When a tracked carrier skids round a turn, a steel rail between the track's two rows of guide teeth keeps the track on its wheels. This bracket carries the rail under the side beam. Heights count from the rail's bolt axis, widths from the track's middle plane.
- Beam: 50 mm wide and centred; underside 78 mm above, flat over its middle 34 mm, between 8 mm corner radii.
- Rail tab: 20 mm thick and centred, 46 mm wide, reaching 40 mm above; M14 bolt.
- A 22 mm sleeve, 8 mm long, stands between the tab's inboard face and the nut. The bracket must let it pass.
- The rail's long bar starts 28 mm below; tooth tips pass 31 mm below.
- Wheel rims run 38 mm to either side.
- Side load: 3 kN, 42 mm below.
- Mud and stones; 800 a year.

The bracket has to clamp a 20 mm tab firmly and resist a sideways push. A 60 × 30 × 4 rectangular tube does both: its 22 mm inside takes the tab, and sawn stock needs no tooling. I set the tube 1 mm off centre, so that its outboard wall touches the tab.

The bolt must not squeeze the tube flat. So only the outboard wall has a plain 15 mm hole. The inboard wall is opened to 22.5 mm, the sleeve passes through it, and the bolt clamps the tab to one wall alone.

The tube is 102 mm long. Its top end is welded to the beam, and its lower end stops 24 mm below the bolt, 7 mm above the tooth tips. At the weld, 3 kN × 120 mm gives 360 N m, about 65 MPa, which S355 carries easily.

The part in build123d (millimetres):

```python
"""Guide hanger. z counts from the bolt's axis; y points outboard from the tube's own middle, 1 mm inboard of the track's."""

from build123d import *

WALL, TUBE_R, TUBE_W = 4, 6, 50
BEAM_Z0 = 192
GUIDE_BOLT_Z, GUIDE_BOLT_HOLE, GUIDE_HANGER_L, GUIDE_HANGER_W, GUIDE_HANGER_Z0 = 114, 15, 60, 30, 90
SLEEVE_D = 22


def box_section(w, h, plane=Plane.XY, wall=WALL, r=TUBE_R):
    with BuildSketch(plane) as sketch:
        RectangleRounded(w, h, r)
        RectangleRounded(w - 2 * wall, h - 2 * wall, r - wall, mode=Mode.SUBTRACT)
    return sketch.sketch


UP = (Align.CENTER, Align.CENTER, Align.MIN)

with BuildPart() as hanger:
    extrude(box_section(GUIDE_HANGER_L, GUIDE_HANGER_W, Plane.XY.offset(GUIDE_HANGER_Z0 - GUIDE_BOLT_Z)), BEAM_Z0 - GUIDE_HANGER_Z0)
    Cylinder(GUIDE_BOLT_HOLE / 2, 2 * TUBE_W, rotation=(90, 0, 0), mode=Mode.SUBTRACT)
    Cylinder(SLEEVE_D / 2 + 0.25, TUBE_W, rotation=(90, 0, 0), align=UP, mode=Mode.SUBTRACT)

result = hanger.part
```
